This housing ends a robot's forearm. It holds the gears of the last two axes in oil and carries the tilting head. Datum: wrist centre; x forward, y left, z up, mm.

- Forearm tube: 100 round, joint at x = -248.4, four M6 at y ±27.5, z ±24.
- Two 40 mm motors on the same face: spigots of 30 at y 0, z ±20.9.
- Tilt bearing on the y axis: 95 outside, y -54 to -69, eight M4 on 83.
- Head: 86 wide about y 0, tilts ±140°, reaches back to x = -94, enters from the left.
- Spur gears at y -70 to -89; two 12 mm idler pins at x -74 and -131.6, z 0.
- Two cross shafts along y, at x -156.4, z ±29.4.
- Two covers close the oil rooms and hold the outer ends of pins and cross shafts: right joint at y = -83, nine M4; left joint at y = 31, four M4 and two 4 mm dowels.
- Payload 10 kg at 22 N·m; tilt drive 75 N·m at peak.
- No heat treatment for castings; 1,000 a year.

The spur gears all lie on the right, so the housing carries the head on one prong there. A fork would need a second bearing in line and would block the head's way in from the left.

It is sand-cast in A356, used as cast, then milled. The prong is 39 mm deep, from y = -44 to -83, to hold the tilt bearing and its gear. Its inner face clears the head by 1 mm. The bearing seat is bored from the right and leaves 10 mm of metal behind the ring.

The right side opens into one flat gear bay, with its floor at y = -68. The seats of idler pins and tilt bearing are bored from that side in one setting, which keeps their centres true. The cross shafts' bearing seats are bored from the left. A second room, open to the left, takes the motors' gears. Two 8 mm holes join the rooms, so that oil and air pass.

The rear face carries motor seats, tube screws and dowel holes. The outer skin has 1.2° of draft, and the faces to be milled get 2 mm of stock or more. Only the step behind the left joint, at x = -196, gets less: 1.4 mm at its outer edge.

The part in build123d (millimetres):

```python
"""Wrist housing."""

import functools
import math
from bisect import bisect
from collections import namedtuple
from itertools import accumulate
from types import SimpleNamespace as Sizes
from build123d import *

FOREARM = 640


def polar(radius, angle, centre=(0, 0)):
    return centre[0] + radius * math.cos(math.radians(angle)), centre[1] + radius * math.sin(math.radians(angle))


def evenly(count, first=0):
    return [first + 360 * k / count for k in range(count)]


def circle_of(diameter, angles, centre=(0, 0)):
    return [polar(diameter / 2, angle, centre) for angle in angles]


PITCH = {3: 0.5, 4: 0.7, 5: 0.8, 6: 1, 8: 1.25, 10: 1.5, 12: 1.75}
FINE_PITCH = {10: 0.75, 12: 1, 14: 1, 16: 1.5, 28: 1}  # lock nuts, fittings, sight glasses and retainers
Ring = namedtuple("Ring", "bore outside width")
BEARING = {"6001": Ring(12, 28, 8), "6004": Ring(20, 42, 12), "6907": Ring(35, 55, 10), "6813": Ring(65, 85, 10),
           "71817": Ring(85, 110, 13), "3001": Ring(12, 28, 12), "7000": Ring(10, 26, 8)}
LIP_SEAL = {50: Ring(50, 62, 7), 55: Ring(55, 70, 7), 85: Ring(85, 110, 7), 90: Ring(90, 110, 7)}  # DIN 3760
SHIM = {"12x1": Ring(12.1, 17, 1), "20x2": Ring(20.1, 26, 2), "22x0.5": Ring(22, 27.9, 0.5), "21x0.5": Ring(21, 25.9, 0.5),
        "76x0.5": Ring(76, 84.9, 0.5), "85x0.5": Ring(85.1, 92, 0.5)}
COVER_SHIM = SHIM["22x0.5"].width
CORD_ROOM = 5.6
CORD_DEPTH = 1.6
DRAFT, STOCK, LEAD = 1.2, 2, 0.5
TIGHT = 0.01
WRIST_MOTOR_O_RING = 33
OUTER_GRIP = {"6001": -TIGHT, "3001": -TIGHT, "7000": -TIGHT, "6813": -TIGHT, "6004": 2 * TIGHT, "6907": 2 * TIGHT, "71817": 5 * TIGHT}
HOUSING_FIT = {size: round(ring.outside - OUTER_GRIP[size], 2) for size, ring in BEARING.items()}
ZERO_NOTCH = 6
ZERO_AT = {"J1": (-78, -94), "J2": (65, 58), "J3": (57, -42), "J5": 22}
Gear = namedtuple("Gear", "module teeth shift thinned", defaults=[0, 0.03])
WRIST_PINION, IDLER, WRIST_WHEEL = (Gear(1, teeth, 0, 0.025) for teeth in (18, 58, 90))
HYPOID = Sizes(wheel=42, face=7, offset=8.5, pinion=10, addendum=0.6, dedendum=0.8, ease=0.06, head=(11, 21), run_out=1.4, motor=92, hub=(7, 30))
PINION = Sizes(tail=25, bearings=(37, 55), collar=14, way=22, retainer=3.5)
PINION_COLLAR = PINION.bearings[1] + BEARING["7000"].width
RETAINER = Sizes(thread=28, threaded=12, nose=25.8, bore=21)


def centres(a, b):
    return a.module * (a.teeth + b.teeth) / 2


WRIST_MOTOR = Sizes(side=40, corner=12, length=90, flange=5, spigot=30, lip=2.5, bolt=3, bolts=circle_of(46, evenly(4, 45)),
                    shaft=8, reach=18, key=None, end_bolt=None, journal=9, race=20, rotor=19, stator=35, brake=18, wall=6, sockets=(78,))
COVER_NOSE = 185
IDLERS_X = (-centres(WRIST_WHEEL, IDLER), -centres(WRIST_WHEEL, IDLER) - centres(IDLER, IDLER))
ECCENTRIC, IDLER_SETTING = 0.5, {"J5": (90, 150), "J6": (270, 210)}
IDLER_PINS = [(x - polar(ECCENTRIC, angle)[0], 0) for x, angle in zip(IDLERS_X, IDLER_SETTING["J5"])]
IDLER_AT = {axis: [polar(ECCENTRIC, angle, pin) for angle, pin in zip(angles, IDLER_PINS)] for axis, angles in IDLER_SETTING.items()}
CROSS_ANGLE = {"J5": 130, "J6": 230}
CROSS_AT = {axis: polar(centres(IDLER, WRIST_PINION), angle, IDLER_AT[axis][1]) for axis, angle in CROSS_ANGLE.items()}
CROSS_X, CROSS_Z = CROSS_AT["J5"]
WRIST_MOTOR_AT = {"J5": (0, CROSS_Z - HYPOID.offset), "J6": (0, HYPOID.offset - CROSS_Z)}
WRIST_REAR = CROSS_X - HYPOID.motor
TUBE = Sizes(outside=100, bore=91, rear=COVER_NOSE + 1 - FOREARM, bolts=[(y, z) for y in (-27.5, 27.5) for z in (-24, 24)], bolt_x=WRIST_REAR - 58,
             dowels=[(-38, 0), (38, 0)], front_flange=10, window=(21.5, 42.5))
WRIST_ROWS = [(-252, 50, -50, 50, 2, 2), (-244, 50, -54, 50, 2, 2), (-226, 50, -88, 50, 2.8, 2.3), (-204, 53, -105, 49, 5, 3.4),
              (-176, 58, -108, 48, 10, 5), (-140, 58, -108, 48, 10, 5), (70, 58, -108, 48, 10, 5)]
PRONG_FRONT = 54
PRONG_Y = -44
SIDE_JOINT_Y = -83
FAR_JOINT_Y = 31
FAR_COVER_X = -196
THROAT = [(-140, 70, 0), (-103, 8, 25), (-86, PRONG_Y + STOCK, 8), (90, PRONG_Y + STOCK, 0), (90, 70, 0)]
SIDE_BOLTS = [(-207, 0), *((x, side * z) for side in (-1, 1) for x, z in ((-168, 45), (-98, 47), (-35, 47), (39, 37)))]
FAR_BOLTS = [(x, side * z) for side in (-1, 1) for x, z in ((-188, 36), (-128, 44))]
FAR_DOWELS = [(-190, 0), (-125, 22)]
OIL_WAYS = [(-122, z) for z in (-33, 33)]
OIL_WAY = 8
GEAR_FLOOR = 68
CROSS_BEARING = 51
IDLER_SUNK = 18
ROLLER_RING = Sizes(bore=35, split=66, outside=95, width=15, at=54,
                    inner_bolts=circle_of(45, (45, 90, 135, 225, 270, 315)), pins=circle_of(45, (0, 180)),
                    outer_bolts=circle_of(83, evenly(8, 22.5)))  # crossed-roller ring
ACROSS = {"X": Plane.YZ, "Y": Plane.XZ, "Z": Plane.XY}


def toward(way):
    return Vector(*((axis == way[-1]) * (-1 if way[0] == "-" else 1) for axis in "XYZ"))


def across(way, level):
    plane = ACROSS[way[-1]]
    return Plane(toward(way[-1]) * level, plane.x_dir, plane.z_dir)


def frame(way, level, at=(0, 0), spin=0):
    """A place on the face at that level, with its z axis along the way."""
    plane = across(way, level)
    return Plane(plane.from_local_coords(at), plane.x_dir, toward(way)).location * Rot(0, 0, spin)


def outline(corners):
    """A face through corners (u, v) or (u, v, radius)."""
    points, arcs = [Vector(c[0], c[1]) for c in corners], []
    for k, corner in enumerate(corners):
        here = points[k]
        back, on = (points[k - 1] - here).normalized(), (points[(k + 1) % len(points)] - here).normalized()
        radius, half = corner[2] if len(corner) > 2 else 0, math.radians(back.get_angle(on)) / 2
        if radius:
            leg = radius / math.tan(half)
            arcs.append((here + back * leg, here + (back + on).normalized() * (radius / math.sin(half) - radius), here + on * leg))
        else:
            arcs.append((here,))
    edges = []
    for arc, following in zip(arcs, arcs[1:] + arcs[:1]):
        if len(arc) == 3:
            edges.append(Edge.make_three_point_arc(*arc))
        if (following[0] - arc[-1]).length > 1e-6:
            edges.append(Edge.make_line(arc[-1], following[0]))
    face = Face(Wire(edges))
    return face if face.normal_at().Z > 0 else outline(corners[::-1])


def oblong(u0, u1, v0, v1, radius=0):
    return outline([(u0, v0, radius), (u1, v0, radius), (u1, v1, radius), (u0, v1, radius)])


def disc(diameter, at=(0, 0)):
    return Face(Wire.make_circle(diameter / 2, Plane((*at, 0))))


def annulus(outside, inside, at=(0, 0)):
    return Face(disc(outside, at).outer_wire(), [disc(inside, at).outer_wire()])


def prism(axis, face, start, end, draft=0, edge=0):
    """The face drawn out along an axis, with draft, and with the edge at its far end rounded."""
    placed, way = across(axis, start) * face, toward(axis) * (end - start)
    placed = placed if placed.normal_at().dot(way) > 0 else -placed
    solid = Solid.extrude(placed, way)
    if draft:
        sides = [f for f in solid.faces() if abs(f.normal_at().dot(toward(axis))) < 0.5]
        solid = solid.draft(sides, Plane(placed.center(), z_dir=way), draft)
    if edge:
        solid = solid.fillet(edge, solid.faces().sort_by(Axis((0, 0, 0), way))[-1].edges())
    return solid


def pad(axis, face, start, end, draft=0, edge=0, mode=Mode.ADD):
    faces = face if isinstance(face, list) else [face]
    add([prism(axis, f, start, end, draft, edge) for f in faces], mode=mode)


def pocket(axis, face, start, end, draft=0, edge=0):
    pad(axis, face, start, end, draft, edge, Mode.SUBTRACT)


def spun(corners):
    """A solid about z through corners (diameter, z) or (diameter, z, radius)."""
    return Solid.revolve(Plane.XZ * outline([(c[0] / 2, *c[1:]) for c in corners]), 360, Axis.Z)


def evened(rows, count):
    """Rows at even steps, on curves that pass through the given ones and never overshoot them."""
    rates = [[(v - u) / (b[0] - a[0]) for u, v in zip(a, b)] for a, b in zip(rows, rows[1:])]
    slopes = [rates[0], *([2 * p * q / (p + q) if p * q > 0 else 0 for p, q in zip(a, b)] for a, b in zip(rates, rates[1:])), rates[-1]]
    out = []
    for i in range(count):
        s = rows[0][0] + i * (rows[-1][0] - rows[0][0]) / (count - 1)
        k = min(bisect([row[0] for row in rows], s), len(rows) - 1) - 1
        h = rows[k + 1][0] - rows[k][0]
        t = (s - rows[k][0]) / h
        out.append([(1 + 2 * t) * (1 - t) ** 2 * a + t * (1 - t) ** 2 * h * p + t * t * (3 - 2 * t) * b + t * t * (t - 1) * h * q
                    for a, b, p, q in zip(rows[k], rows[k + 1], slopes[k], slopes[k + 1])])
    return out


Flat = namedtuple("Flat", "name way top floor face")
Seat = namedtuple("Seat", "name way top floor d points fit lead", defaults=[False, LEAD])
Holes = namedtuple("Holes", "name way top floor d points kind pitch", defaults=["drilled", None])


def tapped(name, way, top, floor, d, points, pitches=PITCH):
    return Holes(name, way, top, floor, d, points, "tapped", pitches[d])


def zero_notch(way, top, floor, start, end, middle=0):
    return Flat("zero notch", way, top, floor, oblong(start, end, middle - ZERO_NOTCH / 2, middle + ZERO_NOTCH / 2, 2.5))


def drilling(holes):
    """The drill of a set of holes, and how deep its full diameter goes."""
    depth = abs(holes.top - holes.floor)
    if holes.pitch:
        return round(holes.d - holes.pitch, 2), depth + 2 * holes.pitch
    return (holes.d - 0.2, depth + 1) if holes.kind == "reamed" else (holes.d, depth)


def machine(features):
    cutters = []
    for cut in features:
        if isinstance(cut, Flat):
            cutters.append(prism(cut.way[-1], cut.face, cut.top, cut.floor))
            continue
        depth = abs(cut.top - cut.floor)
        if isinstance(cut, Seat):
            mouth = [(cut.d + 2 * cut.lead, 0), (cut.d, -cut.lead)] if cut.fit else [(cut.d, 0)]
            tool = spun([(0, 0), *mouth, (cut.d, -depth), (0, -depth)])
        else:
            drill, deep = drilling(cut)
            wall = [(cut.d, -depth), (drill, -depth)] if drill < cut.d else []
            tool = spun([(0, 0), (cut.d, 0), *wall, (drill, -deep), (0, -deep - (cut.kind not in ("flat", "threaded")) * drill / 2 * math.tan(math.radians(20)))])
        cutters += [frame(cut.way, cut.top, at) * tool for at in cut.points]
    if cutters:
        add(cutters, mode=Mode.SUBTRACT)


def shifted(points, by):
    return [(u + by[0], v + by[1]) for u, v in points]


def pinion_bore(name, way, flange, points):
    """The seats of a wrist motor and of the hypoid pinion that it turns."""
    def level(depth):
        return flange + depth

    shoulder, pitch, thread = PINION_COLLAR + COVER_SHIM, FINE_PITCH[RETAINER.thread], PINION.retainer + RETAINER.threaded + 2.5
    return [Seat(f"{name} motor pilot", way, flange, level(3), WRIST_MOTOR.spigot, points, True),
            *(Flat(f"{name} motor O-ring", way, flange, level(CORD_DEPTH), annulus(WRIST_MOTOR_O_RING + CORD_ROOM, WRIST_MOTOR_O_RING, at)) for at in points),
            Holes(f"{name} retainer", way, level(3), level(thread), RETAINER.thread, points, "threaded", pitch),
            Seat(f"{name} pinion bearings", way, level(thread + 2 * pitch), level(shoulder), HOUSING_FIT["7000"], points, True, LEAD / 2),
            Seat(f"{name} pinion way", way, level(shoulder), level(HYPOID.motor - HYPOID.head[0] + 1), PINION.way, points),
            tapped(f"{name} motor", way, flange, level(9), 3, [p for at in points for p in shifted(WRIST_MOTOR.bolts, at)])]


def wrist_section(x, high, right, left, right_power, left_power):
    """Two half ovals that lean in from the parting at y = 0; power 2 is an ellipse, 7 nearly square."""
    edges, count = [], 24
    for wide, power in ((right, right_power), (left, left_power)):
        lean = abs(wide) * math.tan(math.radians(DRAFT)) * min(power - 2, 1)
        turns = [k * math.pi / 400 for k in range(401)]
        rise = [math.sin(t) ** (2 / power) if 0 < k < 400 else 0 for k, t in enumerate(turns)]
        fine = [Vector(x, wide * r, (high - lean * r) * math.copysign(abs(math.cos(t)) ** (2 / power), math.cos(t))) for t, r in zip(turns, rise)]
        run = [0, *accumulate((b - a).length for a, b in zip(fine, fine[1:]))]
        spots = [(bisect(run, s := run[-1] * k / count) - 1, s) for k in range(1, count)]
        points = [fine[0], *(fine[i] + (fine[i + 1] - fine[i]) * ((s - run[i]) / (run[i + 1] - run[i])) for i, s in spots), fine[-1]]
        ways = [Vector(0, way * wide, -lean).normalized() * (run[-1] / count) for way in (1, -1)]
        edges.append(Edge.make_spline(points, ways, parameters=list(range(count + 1)), scale=False))
    return Wire(edges)


@functools.cache
def wrist_skin():
    """The wrist gearbox with both of its covers."""
    with BuildPart() as part:
        add(Solid.make_loft([wrist_section(*row) for row in evened(WRIST_ROWS, 47)]))
        pocket("Z", outline(THROAT), -70, 70)
        pad("Y", oblong(-300, PRONG_FRONT + 3, -62, 62, 30), 60, -110, DRAFT, mode=Mode.INTERSECT)
    return part.part


def hypoid_bay():
    return oblong(-181, -132, -52, 52, 22)


def gear_bay(inset=0):
    return oblong(-171 + inset, -20, -41 + inset, 41 - inset, 12)


@functools.cache
def wrist_housing_body():
    with BuildPart() as part:
        add(wrist_skin())
        pocket("Y", oblong(-300, 90, -70, 70), SIDE_JOINT_Y - STOCK, -120)
        pocket("Y", oblong(FAR_COVER_X + 1, 0, -70, 70), 60, FAR_JOINT_Y + STOCK, 2)
        pocket("Y", gear_bay(STOCK), SIDE_JOINT_Y - 3, -GEAR_FLOOR - STOCK, 2, 2)
        pocket("Y", disc(ROLLER_RING.outside - 2 * STOCK), SIDE_JOINT_Y - 3, -ROLLER_RING.at - STOCK, 2, 2)
    return part.part


@functools.cache
def wrist_housing_room():
    with BuildPart() as part:
        pad("Y", hypoid_bay(), FAR_JOINT_Y + 12, -46, edge=4)
        pad("X", oblong(-63, -21, -35, 35, 12), -178, -224, edge=4)
        pad("X", oblong(-74, -40, -31, 31, 10), -179, -212, edge=4)
        pocket("Y", disc(14, SIDE_BOLTS[0]), SIDE_JOINT_Y, SIDE_JOINT_Y + 16)  # screw boss
        pad("X", oblong(-43, 12, -42, 42, 10), -150, -113, edge=4)
    return part.part


WRIST_CUTS = [
    Flat("side joint", "-Y", SIDE_JOINT_Y - STOCK, SIDE_JOINT_Y, oblong(-265, 95, -75, 75, 42)),
    Flat("gear bay", "-Y", SIDE_JOINT_Y, -GEAR_FLOOR, gear_bay()),
    Seat("J5 gear bay", "-Y", SIDE_JOINT_Y, -GEAR_FLOOR, ROLLER_RING.outside + 2, [(0, 0)]),
    Seat("roller ring", "-Y", -GEAR_FLOOR, -ROLLER_RING.at, ROLLER_RING.outside, [(0, 0)], True),
    Seat("J5 seal", "-Y", -ROLLER_RING.at, PRONG_Y + STOCK + 1, LIP_SEAL[55].outside, [(0, 0)], True),
    Seat("cross shaft ways", "-Y", -GEAR_FLOOR, -45, 22, list(CROSS_AT.values())),
    Holes("oil ways", "-Y", -GEAR_FLOOR, -40, OIL_WAY, OIL_WAYS),
    Holes("idler pins", "-Y", -GEAR_FLOOR, IDLER_SUNK - GEAR_FLOOR, 12, IDLER_PINS, "reamed"),
    tapped("roller ring", "-Y", -ROLLER_RING.at, PRONG_Y + STOCK + 1.5, 4, ROLLER_RING.outer_bolts),
    tapped("side cover", "-Y", SIDE_JOINT_Y, SIDE_JOINT_Y + 11, 4, SIDE_BOLTS),
    Flat("far joint", "+Y", 50, FAR_JOINT_Y, oblong(FAR_COVER_X, -95, -70, 70, 11)),
    Seat("cross shaft bearings", "+Y", -46, -CROSS_BEARING - 12, HOUSING_FIT["3001"], list(CROSS_AT.values()), True),
    Flat("inner face", "+Y", PRONG_Y + STOCK + 1, PRONG_Y, oblong(-80, 72, -70, 70, 11)),
    zero_notch("+Y", PRONG_Y, PRONG_Y - 2, 46, 62, ZERO_AT["J5"]),
    tapped("far cover", "+Y", FAR_JOINT_Y, FAR_JOINT_Y - 11, 4, FAR_BOLTS),
    Holes("far cover dowels", "+Y", FAR_JOINT_Y, FAR_JOINT_Y - 7, 4, FAR_DOWELS, "reamed"),
    Seat("rear face", "-X", WRIST_REAR - 5, WRIST_REAR, 120, [(0, 0)]),
    *pinion_bore("wrist", "-X", WRIST_REAR, list(WRIST_MOTOR_AT.values())),
    tapped("forearm", "-X", WRIST_REAR, WRIST_REAR + 15, 6, TUBE.bolts),
    Holes("forearm dowels", "-X", WRIST_REAR, WRIST_REAR + 7, 4, TUBE.dowels, "reamed"),
]
body = wrist_housing_body()
room = wrist_housing_room()
features = WRIST_CUTS

with BuildPart() as part:
    add(body)
    if room:
        add(room, mode=Mode.SUBTRACT)
    machine(features)

result = part.part
```
